The mower's outer shell floats on four posts and doubles as its bumper. We need the joint between shell and post, 160,000 a year.

Take the mouth of the shell's seat as datum. The seat is a blind round hole, 16.2 mm at the mouth, narrowing 0.6° a side, with a shoulder 16 mm up that leaves an opening of 13.6 mm. The post ends in a 12 mm ball whose centre lies 8 mm above the mouth; below it the neck is about 8.5 mm thick. The post tilts 4° every way.

Each joint carries a quarter of a 1.4 kg shell, 3.4 N, and about as much sideways. The shell must press on and pull off by hand, with no loose fasteners. Expect rain, dust and frost.

The joint has to tilt, hold and let go by hand, so I make it one piece of EPDM, pressed round a loose ball core that is snapped out afterwards. EPDM stands weather and stretches over the ball.

The outside is 16.8 mm, 0.3 mm a side over the seat's mouth, so it grips without glue. A chamfer at the top leads it in, and its end, 14.4 mm across, stops on the shoulder with 0.4 mm a side.

The cup is 12.1 mm for the 12 mm ball. Below the ball's middle it closes to an 11 mm throat, 0.5 mm a side under the ball. From there the mouth widens to 13.6 mm. That guides the ball in and leaves the neck free: at 4° it moves only 0.6 mm at the mouth. About 2 mm of rubber lies over the ball and 2.3 mm round it.

These are the sizes as moulded. Rubber keeps its volume, so the seat, which squeezes it by 0.35 to 0.4 mm a side at this height, closes cup and throat by 0.4 to 0.5 mm a side. In the shell the ball therefore snaps past about 1 mm a side, and the cup grips it without play. I haven't shown that it still tilts easily and pulls off by hand, or that the ball lets go before the socket slides out of its seat. Try this on the first mouldings, in a real seat; if the joint is too stiff, make cup and throat 0.8 mm wider.

The model, in build123d:

```python
"""Socket. z counts up from the ground; the mouth of the shell's seat, the brief's datum, lies at z = 168."""

import math
from build123d import *

ADD, CUT = Mode.ADD, Mode.SUBTRACT
RUBBER_SQUEEZE = 0.3
POST_BALL = 12
POST_BALL_Z = 176
SOCKET, SOCKET_Z, SOCKET_THROAT = 16, (168, 184), 11


def outline(corners, z=0, inset=0):
    """A sketch at height z through corners (x, y, radius), moved inward by inset."""
    points = [Vector(x, y, z) for x, y, _r in corners]
    hand = math.copysign(1, sum(points[k - 1].cross(p).Z for k, p in enumerate(points)))
    bends = []
    for k, (p, (_x, _y, radius)) in enumerate(zip(points, corners)):
        a, b = (p - points[k - 1]).normalized(), (points[(k + 1) % len(points)] - p).normalized()
        p += Vector(-a.Y - b.Y, a.X + b.X) * (hand * inset / (1 + a.dot(b)))
        turn = math.atan2(a.cross(b).Z, a.dot(b))
        radius = radius and max(radius - inset * hand * math.copysign(1, turn), 0.3)
        reach = radius * math.tan(abs(turn) / 2)
        bends.append((p - a * reach, p + (b - a) * (reach * math.tan(abs(turn) / 4) / max((b - a).length, 1e-9)), p + b * reach))
    edges = []
    for k, (start, middle, end) in enumerate(bends):
        if (end - start).length > 1e-6:
            edges.append(Edge.make_three_point_arc(start, middle, end))
        if (bends[(k + 1) % len(bends)][0] - end).length > 1e-6:
            edges.append(Edge.make_line(end, bends[(k + 1) % len(bends)][0]))
    return Face(Wire(edges))


def turned(*profile, mode=ADD):
    """Revolves a profile of (radius, z) or (radius, z, corner radius) about z."""
    revolve(Plane.XZ * outline([(*p, 0)[:3] for p in profile]), Axis.Z, mode=mode)


(low, high), outside = SOCKET_Z, SOCKET / 2 + 0.1 + RUBBER_SQUEEZE
with BuildPart() as socket:
    turned((6.8, low), (outside, low), (outside, high - 1), (SOCKET / 2 - 0.8, high), (0, high), (0, POST_BALL_Z), (SOCKET_THROAT / 2, POST_BALL_Z), (SOCKET_THROAT / 2, POST_BALL_Z - 3))
    with Locations((0, 0, POST_BALL_Z)):
        Sphere(POST_BALL / 2 + 0.05, mode=CUT)

result = socket.part
```
